A six-port SFP+ cage needs its back closed and pinned to the host board, 100,000 times a year. Taking x from the mouths, y from the cage's middle and z from the roof's outside, the plate stands at x = 48.55 to 48.8 under a 0.25 roof and grips side walls whose outer faces are 85.75 apart and end at x = 48.05; each wall has a springy lug, 2 wide at z = 5.1, rooted at x = 46.45 and rising outward as it runs 0.73 forward. Five divider tabs, 3.4 x 0.25, pass through at z = 5.85 and y = 0, ±14.25 and ±28.5, while the board at z = 9.75 has, for ports centred at y = ±7.125, ±21.375 and ±35.625, a 0.95 guide hole at each centre and a 1.05 plated hole 4.8 to its -y side, pressed without solder at up to 26 N.

The plate must snap on from behind and carry press-fit pins, so it is stamped from 0.25 phosphor bronze, nickel plated, with a flap folded forward at each corner round a 0.5 inside radius.

Each flap lies outside a side wall. It rides up the lug until its window drops over it; the lug's free end then stands 0.05 from the window's front edge and blocks the way back.

Slots of 3.6 x 0.35 take the divider tabs with 0.05 beside them and 0.1 at their ends, close enough for laser welding.

Six pins with eyes 1.25 wide spring against the plated holes. Six posts, 0.6 wide, enter the guide holes at the port centres. Pins and posts all stand on shoulders 2 wide, which meet the board at z = 9.75 and stop the press stroke.

CAD program (CadQuery, mm):

```python
"""Rear plate, a stamping of its own. z rises from the roof toward the host board."""

from math import cos, radians, sin
import cadquery as cq

PORTS, PORT_W, PORT_H, LENGTH = 6, 14, 8.95, 48.8
T, FOIL = 0.25, 0.05  # walls; EMI springs
BEND_R = 2 * T  # the least that spring bronze bears
PITCH = PORT_W + T
PORT_Y = [(i - (PORTS - 1) / 2) * PITCH for i in range(PORTS)]
DIVIDER_Y = [y + PITCH / 2 for y in PORT_Y[:-1]]
WALL_Y = PORTS * PITCH / 2  # middle of a side wall
HALF_W = WALL_Y + T / 2
EDGE_Z = T + PORT_H  # edge of the walls, under the bottom plate
HEIGHT = EDGE_Z + T
REAR_X = LENGTH - T
PLAY, END_PLAY = 0.05, 0.1  # beside a tab in its slot, and at its ends
SLOT_W = T + 2 * PLAY
REAR_ROW = LENGTH - T / 2
SEAT_Z, SHOULDER_W = HEIGHT + FOIL + T, 2  # the cage's bottom plate, EMI spring and folded tabs fit between the wall's edge and the board
TIP_Z, TIP_W, NECK_W = 12.5, 0.4, 0.7
EYE_Z, EYE_W, EYE_HOLE_W, EYE_HOLE_L = 10.8, 1.25, 0.65, 2  # open wherever it is wider than its hole
POST_W = 0.6
POST_Z = 10.9
REAR_PIN_Y, REAR_NOTCH_Y, REAR_NOTCH_D = -4.8, 3.1, 0.4  # from the middle of each port
REAR_TAB_Z, REAR_TAB_W = 5.85, 3.4
LUG_L, LUG_RISE, CATCH_PLAY = 0.8, 35, 0.2
LUG_REACH = LUG_L * cos(radians(LUG_RISE)) + T / 2 * sin(radians(LUG_RISE))
FLAP_X, FLAP_LUG_X, FLAP_LUG_Z, FLAP_LUG_W = 43.9, 46.45, 5.1, 2


def bent_block(end_x, half_w, radius):
    """A block from the flaps' free edges to end_x, with its rear corners rounded."""
    return (
        cq.Workplane("XY", origin=(FLAP_X, 0, T))
        .box(end_x - FLAP_X, 2 * half_w, EDGE_Z - T, centered=(False, True, False))
        .edges("|Z and >X")
        .fillet(radius)
    )


# The rear wall and its two corner flaps
plate = bent_block(LENGTH, HALF_W + T, BEND_R + T).cut(bent_block(REAR_X, HALF_W, BEND_R))

# Windows for the lugs in the flaps
window_x0 = FLAP_LUG_X - LUG_REACH - PLAY
window_x1 = FLAP_LUG_X + CATCH_PLAY
windows = (
    cq.Workplane("XZ")
    .moveTo((window_x0 + window_x1) / 2, FLAP_LUG_Z)
    .rect(window_x1 - window_x0, FLAP_LUG_W + 2 * CATCH_PLAY)
    .extrude(HALF_W + 2 * T, both=True)
)
plate = plate.cut(windows)

# Notches in the edge of the rear wall, and slots for the dividers' tabs
notches = (
    cq.Workplane("YZ", origin=(REAR_ROW, 0, 0))
    .pushPoints([(y + (REAR_PIN_Y + REAR_NOTCH_Y) / 2, EDGE_Z - REAR_NOTCH_D / 2) for y in PORT_Y])
    .rect(REAR_NOTCH_Y - REAR_PIN_Y, REAR_NOTCH_D)
    .extrude(T, both=True)
)
slots = (
    cq.Workplane("YZ", origin=(REAR_ROW, 0, 0))
    .pushPoints([(y, REAR_TAB_Z) for y in DIVIDER_Y])
    .rect(SLOT_W, REAR_TAB_W + 2 * END_PLAY)
    .extrude(T, both=True)
)
plate = plate.cut(notches).cut(slots)

# What stands on the wall's edge. Shoulders seat on the host board
foot = EDGE_Z - BEND_R
shoulder = cq.Workplane("XY", origin=(REAR_ROW, 0, foot)).box(
    T, SHOULDER_W, SEAT_Z - foot, centered=(True, True, False)
)
pin = (
    cq.Workplane("YZ", origin=(REAR_ROW, 0, 0))
    .moveTo(NECK_W / 2, foot)
    .lineTo(NECK_W / 2, SEAT_Z)
    .threePointArc((EYE_W / 2, EYE_Z), (TIP_W / 2, TIP_Z - TIP_W))
    .lineTo(TIP_W / 2, TIP_Z - TIP_W / 2)
    .threePointArc((0, TIP_Z), (-TIP_W / 2, TIP_Z - TIP_W / 2))
    .lineTo(-TIP_W / 2, TIP_Z - TIP_W)
    .threePointArc((-EYE_W / 2, EYE_Z), (-NECK_W / 2, SEAT_Z))
    .lineTo(-NECK_W / 2, foot)
    .close()
    .moveTo(0, EYE_Z)
    .ellipse(EYE_HOLE_W / 2, EYE_HOLE_L / 2)
    .extrude(T / 2, both=True)
    .union(shoulder)
)
peg = (
    cq.Workplane("XY", origin=(REAR_ROW, 0, foot))
    .box(T, POST_W, POST_Z - foot, centered=(True, True, False))
    .edges("|X and >Z")
    .fillet(POST_W / 3)
    .union(shoulder)
)
for y in PORT_Y:
    plate = plate.union(pin.translate((0, y + REAR_PIN_Y, 0))).union(peg.translate((0, y, 0)))

result = plate
```
